A robotic mower is carried by an aluminium tube across its tail. At each end of the tube a part joins it to a hollow horn of the plastic top cover.

Interfaces, from the tube's end face outward along its axis:
- Tube 24 mm outside, 20 mm inside.
- The horn's inner wall is 3 mm thick and leans; at the tube's height it stands between 35 and 40 mm. It has a notch 25.6 mm wide, open below.
- Inside the horn a boss of 8 mm faces down, 44 mm out and 1.5 mm above the axis. It takes a 4 x 12 tapping screw from below.
- The horn's outer wall begins 52 mm out.

Loads: 100 N on the tube, upward or rearward. With the hand off centre, one end takes 60 N.

Sun, rain and sweaty hands; the joint to the tube is in plain view. Two per mower, 60,000 a year.

Sixty newtons is a light load, so a moulding in ASA, which stands the sun, does the job.

A hollow spigot reaches 14 mm into the tube and is bonded there. A collar of 26 mm hides the tube's sawn edge. Beyond it a sleeve of about 24 mm carries the tube's line to the notch and ends in its mouth, 36 mm out, with about 0.7 mm of clearance.

Inside the horn only a flat blade goes on, 3 mm thick at its screw hole. Its top meets the boss, so lifting presses it against the boss and doesn't pull on the screw. Where it leaves the sleeve, 8 mm from the screw, it sees 60 x 8 / 35 mm³ = 14 MPa, about a third of what ASA bears. The blade runs back through the sleeve to the collar and stiffens it.

The mould parts at the collar, and a side pin forms the hole.

The model, in CadQuery:

```python
"""Handle end. z runs from the tube's end face outward along its axis; y is vertical on the mower."""

import cadquery as cq

ROOT = 0.8
HANDLE_D = 24
HANDLE_HALF = 59
HANDLE_SCREW_Y = 103
HANDLE_COLLAR = 4

r, hole = HANDLE_D / 2, HANDLE_SCREW_Y - HANDLE_HALF

# Sleeve: (r, z) profile revolved about z
profile = (
    cq.Sketch()
    .polygon([
        (0, 0), (7.4, 0), (7.6, -14), (9.4, -14), (9.8, -13), (9.97, 0),
        (r + 1, 0), (r + 0.95, HANDLE_COLLAR), (r + 0.45, HANDLE_COLLAR), (r + 0.05, 36),
        (r - 2, 36), (r - 2.5, 2.5), (0, 2.5), (0, 0),
    ])
    .vertices(cq.selectors.NearestToPointSelector((7.4, 0, 0)))
    .fillet(ROOT)
    .reset()
    .vertices(cq.selectors.NearestToPointSelector((r - 2.5, 2.5, 0)))
    .fillet(1.2)
    .reset()
)
sleeve = cq.Workplane("XZ").placeSketch(profile).revolve(360, (0, 0, 0), (0, 1, 0))

# Blade: drafted in thickness, trimmed to its outline seen from the side
outline = (
    cq.Workplane("XZ")
    .polyline([(1.5 - r, 2), (r - 1.5, 2), (r - 1.5, 35), (6.5, hole + 6), (-6.5, hole + 6), (1.5 - r, 35)])
    .close()
    .extrude(3, both=True)
    .edges("|Y").edges(">Z")
    .fillet(5)
)
blade = (
    cq.Workplane("XY", origin=(0, 0, 2))
    .rect(2 * (r + 0.55), 2 * (1.5 + 0.55))
    .workplane(offset=hole - 2)
    .rect(2 * r, 2 * 1.5)
    .workplane(offset=7)
    .rect(2 * (r - 0.09), 2 * (1.5 - 0.09))
    .loft(ruled=True)
    .intersect(outline)
)

# Join them, rounded all along the blade's root in the sleeve
end = (
    sleeve.union(blade)
    .edges(cq.selectors.BoxSelector((1 - r, -3, 2.2), (r - 1, 3, 36.5), boundingbox=True))
    .fillet(ROOT)
)

# Screw hole
end = end.cut(cq.Workplane("XZ", origin=(0, 0, hole)).circle(4.3 / 2).extrude(5, both=True))

result = end
```
